- The fixed half of the snap latch that keeps a plug-in wing on a drone.
- Datum: h = 0 on the wing's chord line, in mm.
- Sits upright in a slot in a plastic block: 14.3 wide, 1.3 across, floor at h = 6, block top at about h = 22.
- A plastic hook, 8 wide, passes through. At rest it fills h = 14 to 17, and its barb rises to 18.3 behind the plate. For release it drops 2.3 at its middle and tips: 1.7 at one side, 2.9 at the other.
- Pull on the latch: a 0.3 kg wing at 3 g gives 9 N; allow 20 N for handling.
- Wings go on and off every working day, outdoors.
- Needed: 200 a year.

The barb rubs over the same edge every day, and the slot leaves little thickness, so the edge should be hard and free of rust. Stainless 304 sheet, 1 mm thick, does that. The profile is flat, so it is laser-cut and tumbled to take off burrs that would shave the plastic hook.

The plate is 14 x 16 mm and fills its slot with room for adhesive. Its opening is 10 mm wide, 1 mm clear each side of the hook, and runs from h = 9.55 to 17.05. The top edge lies 0.05 mm above the resting hook, so the barb overlaps the steel by 1.25 mm. When the hook drops, the barb's higher side falls to 16.6 and clears the edge by about 0.45 mm, while the hook's lower side keeps 1.5 mm above the lower edge. Nearly 5 mm of plate remains above the opening to take the pull.

CAD program (build123d, mm):

```python
"""Catch plate."""

from build123d import *

CATCH_WIDE = 8
HOOK_H = 17
CATCH_PLATE = (14, 16, 1)


def rounded(corners):
    """A face inside corners (u, v, radius)."""
    face = Face(Wire.make_polygon([Vector(u, v) for u, v, _ in corners]))
    for u, v, radius in corners:
        if radius:
            face = face.fillet_2d(radius, [face.vertices().sort_by_distance((u, v, 0))[0]])
    return face if face.normal_at().Z > 0 else -face


def window(u, v, long, wide=None, radius=2, angle=0):
    """A round hole, or an oblong one with rounded corners."""
    if wide is None:
        return Pos(u, v) * Face(Wire.make_circle(long / 2))
    return Pos(u, v) * Rot(0, 0, angle) * rounded([(a * long / 2, b * wide / 2, radius) for a, b in ((1, 1), (-1, 1), (-1, -1), (1, -1))])


def catch_plate_face():
    long, high, _ = CATCH_PLATE
    return window(0, 22 - high / 2, long, high, 1) - window(0, HOOK_H + 0.05 - 3.75, CATCH_WIDE + 2, 7.5, 0.5)


with BuildPart() as plate:
    extrude(catch_plate_face(), amount=CATCH_PLATE[2])

result = plate.part
```
